The lower deck is the bottom plate of a drone's frame box. A matching deck lies 51 mm above it, middle to middle. Datum is the aircraft's centre, nose toward -y.

Three arm root blocks, 64 mm wide, stand on it at 0, 120 and 240° from +y. Each takes M5 screws at (±26, 140) and (±26, 200), and a pressed-in M6 nut at (0, 170). More M5 go at (±72, ±28), (±72, ±88), (±60, ±105), (±20, ±105) and (±66, -234). A battery tray of 129 x 196 mm passes through the centre.

M3 points: power board (±48, -186 ±49), converters (±32, -186 ±24), radio (±24, -282). Pressed standoffs with 4.2 mm shanks: (±31, -284 ±17). Leads cross the deck near y = -251. Each arm lifts 400 N at 736 mm from the centre. Wet, sooty air. 100 a year.

The arms' bending decides this plate. Beside the tray's end one arm brings 400 × 0.638 = 255 N m, which over 51 mm between decks is 5.0 kN. Two strips carry it past the opening. I make them 35 to 43 mm wide; at the screw hole near the end about 182 mm² remain in 3 mm plate, so the mean stress is 27 MPa. The corners see much more. I round them to 6 mm and estimate 150 MPa there against a yield of 240, to be measured.

The opening is 130 x 197 mm, 0.5 mm clear of the tray all round. Lobes reach out under the three blocks, and a tongue runs forward to y = -312 for the electronics. A 64 x 16 mm slot passes the leads.

All features are flat cuts in 6061-T6, so a laser makes the whole part without tooling. Anodising protects it from fire water.

CAD program (CadQuery, mm):

```python
"""Lower deck."""

import math

import cadquery as cq

ARM_TURNS = (0, 120, 240)  # rear, right and left arm; an arm is drawn along +y
CLEAR = {3: 3.4, 4: 4.5, 5: 5.5, 6: 6.6}  # ISO 273 medium clearance holes
CLINCH_HOLE = {4: 5.4, 6: 8.7}  # shanks of self-clinching nuts
STANDOFF_SHANK = 4.2
PLATE_T = 3
BLOCK_Y = (130, 210)
BLOCK_W = 64
BLOCK_SCREWS = [(x, y) for y in (140, 200) for x in (26, -26)]
LOCK_Y = 170
DECK_WAIST = [(44, 164), (98, 120), (108, 6)]  # the strips beside the battery bay carry the arms' bending
DECK_FRONT, DECK_TONGUE = -126, [(72, -136), (72, -240), (44, -312)]
SIDE_WEB_X, SIDE_WEB_BOLT, SIDE_WEB_SCREW = 72, 28, 88
CROSS_WEB_Y, CROSS_WEB_BOLT, CROSS_WEB_SCREW = 105, 60, 20
LEG_POSTS = [(x * SIDE_WEB_X, y * SIDE_WEB_BOLT) for y in (1, -1) for x in (1, -1)]
END_POSTS = [(x * CROSS_WEB_BOLT, y * CROSS_WEB_Y) for y in (1, -1) for x in (1, -1)]
WEB_SCREWS = [(x * u, y * v) for u, v in ((SIDE_WEB_X, SIDE_WEB_SCREW), (CROSS_WEB_SCREW, CROSS_WEB_Y)) for y in (1, -1) for x in (1, -1)]
DECK_POSTS = [(66, -234), (-66, -234)]
BATTERY = (122, 91, 206)
BATTERY_Y = 49
POCKET_PLAY = 2
TRAY_WALL = 1.5
POCKET = (BATTERY[0] + 2 * POCKET_PLAY, BATTERY[1] + 2 * POCKET_PLAY)
TRAY = (POCKET[0] + 2 * TRAY_WALL, 2 * BATTERY_Y + POCKET[1] + 2 * TRAY_WALL)
BAY = (TRAY[0] + 1, TRAY[1] + 1)
BAY_R = 6
POWER_BOARD_Y = -186
POWER_BOARD_HOLES = [(x, y) for y in (49, -49) for x in (48, -48)]
HUB_BOARD_Y = -284
HUB_BOARD_HOLES = [(x, y) for y in (17, -17) for x in (31, -31)]
CONVERTER_AT = [(32, -186), (-32, -186)]
UNIT_SCREW = 24
RADIO_Y = -282


def both_sides(half):
    return [*half, *[(-x, y) for x, y in reversed(half)]]


def on_arms(points):
    return [turned(at, a) for a in ARM_TURNS for at in points]


def turned(point, angle):
    x, y = point
    c, s = math.cos(math.radians(angle)), math.sin(math.radians(angle))
    return x * c - y * s, x * s + y * c


def deck_outline(front):
    lobe = [turned((x, BLOCK_Y[1]), ARM_TURNS[2]) for x in (-BLOCK_W / 2, BLOCK_W / 2)]
    return both_sides([(BLOCK_W / 2, BLOCK_Y[1]), *DECK_WAIST, *lobe, (110, DECK_FRONT), *front])


def rounded_block(size, at, radius):
    return cq.Workplane("XY").center(*at).rect(*size).extrude(PLATE_T).edges("|Z").fillet(radius)


def plate(outline, holes, windows=()):
    """A frame plate on z = 0, with holes as (diameter, places) and windows as (size, place, corner radius)."""
    sheet = cq.Workplane("XY").polyline(outline).close().extrude(PLATE_T).edges("|Z").fillet(4)
    for size, at, radius in windows:
        sheet = sheet.cut(rounded_block(size, at, radius))
    for d, places in holes:
        sheet = sheet.cut(cq.Workplane("XY").pushPoints(places).circle(d / 2).extrude(PLATE_T))
    return sheet


POWER_STANDOFFS = [(x, POWER_BOARD_Y + y) for x, y in POWER_BOARD_HOLES]
HUB_STANDOFFS = [(x, HUB_BOARD_Y + y) for x, y in HUB_BOARD_HOLES]
UNIT_SCREWS = [(x, y + side * UNIT_SCREW) for x, y in CONVERTER_AT for side in (1, -1)] + [(side * UNIT_SCREW, RADIO_Y) for side in (1, -1)]
DECK_SCREWS = on_arms(BLOCK_SCREWS) + WEB_SCREWS + DECK_POSTS

holes = [(CLEAR[5], DECK_SCREWS + LEG_POSTS + END_POSTS), (CLINCH_HOLE[6], on_arms([(0, LOCK_Y)])), (CLEAR[3], POWER_STANDOFFS + UNIT_SCREWS), (STANDOFF_SHANK, HUB_STANDOFFS)]
windows = [(BAY, (0, 0), BAY_R), ((30, 70), (0, POWER_BOARD_Y), 4), ((64, 16), (0, -251), 4), ((30, 34), (0, HUB_BOARD_Y), 4)]

result = plate(deck_outline(DECK_TONGUE), holes, windows)
```
